- Part wanted: the ring in an aluminium cylinder head on which the exhaust valve of a small diesel closes, 1,500 times a minute.
- Heights are measured into the head from its fire face, on the valve's axis.
- Pocket: bored 34 across and 8 deep. The exhaust port above it is 26 across.
- Valve: its 45 degree face runs from 31 across at height 2 to 26 across at height 4.5. The valve's head lies below that, down to 0.5.
- Gas at 70 bar presses the shut valve on the ring with 7 MPa x 755 mm² = 5.3 kN.
- Exhaust gas passes through it. The head around it is taken to reach 200 °C.
- The ring must stay in its pocket, hot or cold, with nothing under it to hold it.
- 3,000 a year.

Aluminium would be hammered out by the valve, so the seat is a separate ring of cast iron, which stands the heat and the blows. It is turned from cast tube, which already has the hole.

- **Hold:** the ring is 34.12 across, 0.12 more than its pocket, and is shrunk in. Aluminium grows more than iron: 10.5e-6 x 34 mm x 180 K = 0.06 mm. About half the grip is left at 200 °C.
- **Entry:** a 0.5 chamfer on the upper outside edge leads it into the pocket.
- **Height:** 6 mm, from the pocket's floor down to height 2. The valve's head therefore lies inside the pocket, and not below the fire face.
- **Seat:** a 45 degree cone from 31 to 26 across, the same as the valve's. The shut valve presses on it with 5.3 kN / 224 mm² = 24 MPa.
- **Throat:** 26 across, flush with the port, so no step stands in the gas.

CAD program (OpenSCAD, mm):

```openscad
// Exhaust seat. z runs up the valve's axis into the head, from the level of
// the crankshaft's axis; the head's fire face is at HEAD_Z = 198.

$fn = 96;

STROKE = 72;
ROD_CENTRES = 118;
CROWN = 43;
THROW = STROKE / 2;
DECK = THROW + ROD_CENTRES + CROWN;
HEAD_Z = DECK + 1;
VALVE_D = [35, 31];

SEAT_Z = HEAD_Z + 2;
SEAT_H = 6;
SEAT_WALL = 1.5;
SEAT_CHAMFER = 0.5;

// Half section of the seat, as (radius, height).
module seat_form(d) {
    r = d / 2 + SEAT_WALL + 0.06;
    polygon([
        [d / 2, SEAT_Z],
        [r, SEAT_Z],
        [r, SEAT_Z + SEAT_H - SEAT_CHAMFER],
        [r - SEAT_CHAMFER, SEAT_Z + SEAT_H],
        [d / 2 - 2.5, SEAT_Z + SEAT_H],
        [d / 2 - 2.5, SEAT_Z + 2.5]
    ]);
}

rotate_extrude()
    seat_form(VALVE_D[1]);
```
